Close the top of an arm link, ten a year. Origin: shoulder axis, at the top of the link's walls; x runs along the link.

The link's outline is a band round two circles, R54 at x = 0 and R45 at x = 302. Behind x = 0 the link stands 3 mm higher; the lid should be flush with it. M3 threads are at (80, ±47.1), (200, ±43.5) and (325.2, ±33.2).

A 62 mm flange sits round the shoulder axis, and the shoulder housing passes 1 mm above the flush level. The lid must come off without that joint being opened.

A camera plate covers everything beyond x = 62. It lies on the lid, and its countersunk screws use the same six threads. Round the elbow axis, x = 302, a cable coil of 35 mm radius rises slightly above the walls.

The lid only keeps dust and fingers out, so it is flat 3 mm aluminium, flush with the link's root. It is cut by laser and coated, with no bends or machining.

It stops at x = 0.4, and a 63 mm round is cut from that end to clear the flange. As the end is open, not a closed ring, the lid slides out lengthwise from under the shoulder housing once the camera plate is off and its far end is lifted over the coil.

At the elbow a 70 mm opening gives the coil the lid's thickness as headroom; the camera plate closes it from above. A rim 10 mm wide remains around it and still holds two screws, with 3.8 mm of metal between each hole and the opening.

The six holes are plain, 3.4 mm, because the screw heads lie in the camera plate. One set of screws clamps both.

The part in build123d (millimetres):

```python
"""Inner lid."""

from math import acos, atan2, cos, degrees, hypot, radians, sin
from build123d import *

INNER_L = 302
OUTER_L = 289
SHOULDER_R, ELBOW_R, WRIST_R = 54, 45, 33
INNER_H = 63
OUTER_H = 41
LID_T = 3
BOSS_INSET = 4.5
FLANGE_D = 62
COILS = {  # the cable; the tray's inner radius and top; the line on which the cable leaves it, and the grip on that line; the legs
    "shoulder": (4.5, 42.5, 52.5, 37.5, (-48, -36), [(-26, 45), (-26, -45), (46, 0)]),
    "elbow": (4, 35, 59.5, 31, (-54, -44), [(-38, 37.5), (-38, -37.5)]),
}
CUT = Mode.SUBTRACT
CLEARANCE = {2: 2.4, 2.5: 2.9, 3: 3.4, 4: 4.5, 5: 5.5, 6: 6.6, 8: 9}
CENTRE = [(0, 0)]


def polar(r, angle, about=(0, 0)):
    return about[0] + r * cos(radians(angle)), about[1] + r * sin(radians(angle))


def both(points):
    """The points and their mirror images across the x axis."""
    return [(x, s * y) for x, y in points for s in (1, -1)]


def face_at(side, at):
    """A place on a face that looks toward side. Its (u, v) are (x, y) on z faces, (y, z) on x faces and (x, z) on y faces."""
    axis, out = side[1], 1 if side[0] == "+" else -1
    turn = {"z": Rot(90 - 90 * out, 0, 0), "x": Rot(0, 90 * out, 0), "y": Rot(-90 * out, 0, 0)}[axis]
    return lambda u, v: Pos({"z": (u, v, at), "x": (at, u, v), "y": (u, at, v)}[axis]) * turn


def on(side, at, points):
    return [face_at(side, at)(*p) for p in points]


def polygon(points, plane=Plane.XY):
    return Face(Wire.make_polygon([plane.from_local_coords(p) for p in points]))


def half_section(profile):
    """The section of a round piece, from (diameter, z) corners."""
    return polygon([(d / 2, z) for d, z in profile], Plane.XZ)


def disc(d, z0, z1, points=CENTRE, mode=Mode.ADD, side="+z"):
    add([place * Solid.make_cylinder(d / 2, z1 - z0) for place in on(side, z0, points)], mode=mode)


def block(x, y, z, r=0, mode=Mode.ADD, along=Axis.Z):
    """A box between the given limits, its edges along one axis rounded."""
    box = Solid.make_box(x[1] - x[0], y[1] - y[0], z[1] - z[0], Plane((x[0], y[0], z[0])))
    add(box.fillet(r, box.edges().filter_by(along)) if r else box, mode=mode)


def span(size, middle=0):
    return middle - size / 2, middle + size / 2


def raise_(sketch, z0, z1, mode=Mode.ADD):
    extrude(Pos(0, 0, z0) * sketch, z1 - z0, dir=(0, 0, 1), mode=mode)


def holes(profile, side, at, points):
    tool = Solid.revolve(half_section([(0, 0), *profile, (0, profile[-1][1])]), 360, Axis.Z)
    add([place * tool for place in on(side, at, points)], mode=CUT)


def drilled(d, depth):
    return [(d, 0), (d, -depth)]


def clear(m, depth):
    return drilled(CLEARANCE[m], depth)


def countersunk(m, depth):
    return [(2.24 * m, 0), (CLEARANCE[m], (CLEARANCE[m] - 2.24 * m) / 2), (CLEARANCE[m], -depth)]


def wrap(circles, grow=0):
    """The face inside a band that lies round circles (x, y, r), listed anticlockwise."""
    normals = [degrees(atan2(b[1] - a[1], b[0] - a[0]) - acos((a[2] - b[2]) / hypot(b[0] - a[0], b[1] - a[1]))) for a, b in zip(circles, circles[1:] + circles[:1])]
    edges = []
    for k, (x, y, r) in enumerate(circles):
        start, turn = normals[k - 1], (normals[k] - normals[k - 1]) % 360
        after = circles[(k + 1) % len(circles)]
        edges.append(Edge.make_three_point_arc(*(polar(r + grow, start + turn * t, (x, y)) for t in (0, 0.5, 1))))
        edges.append(Edge.make_line(polar(r + grow, normals[k], (x, y)), polar(after[2] + grow, normals[k], after)))
    return Face(Wire(edges))


LINKS = {"elbow": (INNER_L, SHOULDER_R, ELBOW_R, INNER_H), "wrist": (OUTER_L, ELBOW_R, WRIST_R, OUTER_H)}  # by the joint that each drives


def link_face(joint, inset=0):
    length, near, far, _ = LINKS[joint]
    return wrap([(0, 0, near), (length, 0, far)], -inset)


def beside(joint, *stations):
    """Lid screws along both walls of a link."""
    length, near, far, _ = LINKS[joint]
    return both([(x, near + (far - near) * x / length - BOSS_INSET) for x in stations])


CAMERA_PLATE_SCREWS = beside("elbow", 80, 200) + both([polar(ELBOW_R - BOSS_INSET, 55, (INNER_L, 0))])
LID_SCREWS = {"elbow": CAMERA_PLATE_SCREWS, "wrist": beside("wrist", 52, 215) + [(OUTER_L + WRIST_R - BOSS_INSET, 0)]}


def lid(joint, plain):
    """It ends beside the joint's flange, and slides off without the joint being opened."""
    with BuildPart() as cover:
        raise_(link_face(joint), 0, LID_T)
        block((-100, 0.4), span(200), (0, LID_T), mode=CUT)
        disc(FLANGE_D + 1, 0, LID_T, mode=CUT)
        for point in LID_SCREWS[joint]:
            holes(clear(3, LID_T) if point in plain else countersunk(3, LID_T), "+z", LID_T, [point])
    return cover.part


with BuildPart() as cover:
    add(lid("elbow", CAMERA_PLATE_SCREWS))
    disc(2 * COILS["elbow"][1], 0, LID_T, [(INNER_L, 0)], CUT)  # headroom for the coil, under the camera's plate

result = cover.part
```
